Battery cells stand with their bare aluminium cans side by side, pressed together with 3 kN. Each can may take on a voltage, so it needs an insulating cover round its sides.

- Can with lid: 173.8 x 59.8 mm, 139.2 mm high, upright corners 3 mm, bottom edge rounded to 1.8 mm.
- The cover must withstand 1,000 V to the next cell and may add at most 0.3 mm to width or thickness.
- A separate sheet covers the lid and another the base, up to 170.2 x 56.2 mm. No metal may show at the joints.
- The lid sheet has small windows that must stay open. Measured from the lid's centre, they reach 77.5 mm along it and 24.5 mm across it.
- Dry cabinet, -10 to 50 °C, 15 years.
- Volume: 2,000,000 a year.

Adhesive PET film, 0.1 mm thick, adds 0.2 mm to width and thickness away from its lap. At 1,000 V it sees 10 kV/mm, which polyester film can bear; wrapped cells must prove it. A moulded sleeve this thin could not be filled, so the film is wound round the can.

Wound film has two ends, and if they only butt, bare metal can show between them. They therefore lap by 10 mm, on a narrow side of the can and so out of the clamped faces. With three layers across it, the width there grows by 0.3 mm, which just meets the limit; the thickness still grows by 0.2 mm.

The lap runs from the lid's edge down and round the bottom edge to the base sheet, which is laid close against its end. On the flat lid and base a second layer would lift the sheets, so there the film's ends butt and the sheets cover them.

The joints with the two sheets are covered by folding. At the top the film turns 5 mm onto the lid, and the lid's sheet sticks over it. The fold ends 25 mm from the lid's centre line and 82 mm from its middle, so it stays 0.5 mm clear of the windows at the nearest point.

At the bottom the film follows the rounded edge and turns in 10 mm. The base sheet then overlaps it by about 8 mm all round, so no metal shows there.

The part in build123d (millimetres):

```python
"""Outer wrap. Adhesive PET film, wound round the can and folded under its base and onto the lid."""

from build123d import *

WIDTH, DEPTH, HEIGHT = 174, 60, 140
FILM = 0.1
PATCH_T = 0.5
TURN_IN, TURN_OVER = 10, 5  # wrap folded under the base, and onto the lid under the patch
LAP = 10  # the film's outer end over its inner end, on a narrow side
CAN_R, BASE_R = 3, 1.8
CAN_W, CAN_D = WIDTH - 2 * FILM, DEPTH - 2 * FILM
CAN_Z, LID_TOP = 2 * FILM, HEIGHT - PATCH_T - FILM


def can_form(grow, top):
    """The can's outside as a solid, larger by grow all round."""
    with BuildPart() as form:
        with BuildSketch(Plane.XY.offset(-grow)):
            RectangleRounded(CAN_W + 2 * grow, CAN_D + 2 * grow, CAN_R + grow)
        extrude(amount=top + grow)
        fillet(form.edges().group_by(Axis.Z)[0], BASE_R + grow)
    return form.part


top = LID_TOP - CAN_Z
with BuildPart() as wrap:
    add(can_form(2 * FILM, top + FILM))
    with Locations((CAN_W / 2 - BASE_R, 0)):  # only the lap is left of this second layer; it ends at the base film's edge
        Box(LAP, LAP, 2 * HEIGHT, align=(Align.MIN, Align.CENTER, Align.CENTER), mode=Mode.INTERSECT)
    add(can_form(FILM, top + FILM))
    add(can_form(0, top), mode=Mode.SUBTRACT)
    for z, fold in ((-FILM, TURN_IN), (top, TURN_OVER)):
        with BuildSketch(Plane.XY.offset(z)):
            RectangleRounded(WIDTH - 2 * fold, DEPTH - 2 * fold, CAN_R)
    extrude(amount=FILM, mode=Mode.SUBTRACT)

result = wrap.part
```
